A sliding gripper jaw needs a rail on each side; the same rail should fit left and right. Measure x from the gripper's axis, y from the jaw's middle and z from the rail's mid-height. The jaw is 14 wide. Its side grooves are 4.7 from the middle at the floor, have 0.5 root radii, and open at 15° a flank to 6.56 at the mouth.

The aluminium body has a groove 6.6 high with its back at y 9.5. It is open at the 76 mm round rim, ends at x 12.5 in a 5 mm radius, and has 2.7 mm holes from behind at x 21.5 and 31.5. The two rails of a jaw share 20.9 N·m tipping it lengthwise, in grease, at 20 grips a minute. That makes 1,800 rails a year.

About 23 mm of rail guides the jaw. The 20.9 N·m gives some 1,370 N at each end, and on flanks 1.4 mm wide a side the pressure peaks near 85 MPa. That calls for hard steel: 16MnCr5, milled, case hardened and ground on back, seats and flanks.

The strip is 6.57 mm high, 0.03 less than the body's groove, and 4.6 deep. Its nose has 15° flanks with 0.02 mm of play, and 0.7 mm chamfers that clear the root radii. It is symmetric about its mid-height, so one part serves both sides.

The inner end has the groove's 5 mm radius and stops there, which lines up its two M2.5 threads with the holes. A taper on that end, 0.6 mm over 1.6, leads it in. The outer end follows the rim, and its 0.3 mm chamfer leads the jaw on.

The part in build123d (millimetres):

```python
"""Guide strip. Symmetric about z = 0, so that it serves on either side of a jaw."""

import math
from build123d import *

HEAD_D = 76
EDGE = 0.3  # broken edges
JAW_W = 14
JAW_PLAY = 0.1  # to the aluminium all round; the strips alone guide the jaw
GUIDE_W = JAW_W + 2 * JAW_PLAY
STRIP_H = 6.6
STRIP_BACK = 9.5
STRIP_NOSE = 4.9
STRIP_CHAMFER = 0.7
STRIP_START, STRIP_END_R = 12.5, 5  # the strip's round inner end stops in the round end of its groove
STRIP_LEAD, STRIP_LEAD_L = 0.6, 1.6
STRIP_FIT = 0.03
TAPER = 15
STRIP_SCREWS = ((21.5, 14.5, 8), (31.5, 10.5, 5))  # along the jaw, seat from the jaw's middle, length
STRIP_SCREW_D = 2.5
OUTWARD = (Align.MIN, Align.CENTER)


def strip_half(y):
    """Half the strip's height at y from the jaw's middle, on its tapered nose."""
    return (STRIP_H - STRIP_FIT) / 2 - (GUIDE_W / 2 - y) * math.tan(math.radians(TAPER))


half, corner = (STRIP_H - STRIP_FIT) / 2, STRIP_NOSE + STRIP_CHAMFER
upper = [(STRIP_BACK, half), (GUIDE_W / 2, half), (corner, strip_half(corner)), (STRIP_NOSE, strip_half(corner) - STRIP_CHAMFER)]
with BuildPart() as strip:
    with BuildSketch(Plane.YZ.offset(STRIP_START)):
        Polygon(*upper, *[(y, -z) for y, z in reversed(upper)], align=None)
    extrude(amount=HEAD_D / 2)
    Cylinder(HEAD_D / 2, STRIP_H, mode=Mode.INTERSECT)  # the outer end is flush with the head; its chamfer leads the jaw on
    chamfer(strip.faces().filter_by(GeomType.CYLINDER).edges(), EDGE)
    with BuildSketch(Plane.XY):  # the inner end is the stop
        with Locations((STRIP_START, 0)):
            RectangleRounded(HEAD_D, 2 * STRIP_BACK, STRIP_END_R, align=OUTWARD)
    extrude(amount=STRIP_H, both=True, mode=Mode.INTERSECT)
    with BuildSketch(Plane.XZ):  # its taper leads it into the groove
        for side in (1, -1):
            Polygon((STRIP_START, side * (half - STRIP_LEAD)), (STRIP_START + STRIP_LEAD_L, side * half), (STRIP_START, side * half), align=None)
    extrude(amount=STRIP_BACK, both=True, mode=Mode.SUBTRACT)
    with Locations(*[Pos(x, STRIP_BACK, 0) * Rot(-90, 0, 0) for x, _, _ in STRIP_SCREWS]):
        Hole(STRIP_SCREW_D / 2, STRIP_BACK)

result = strip.part
```
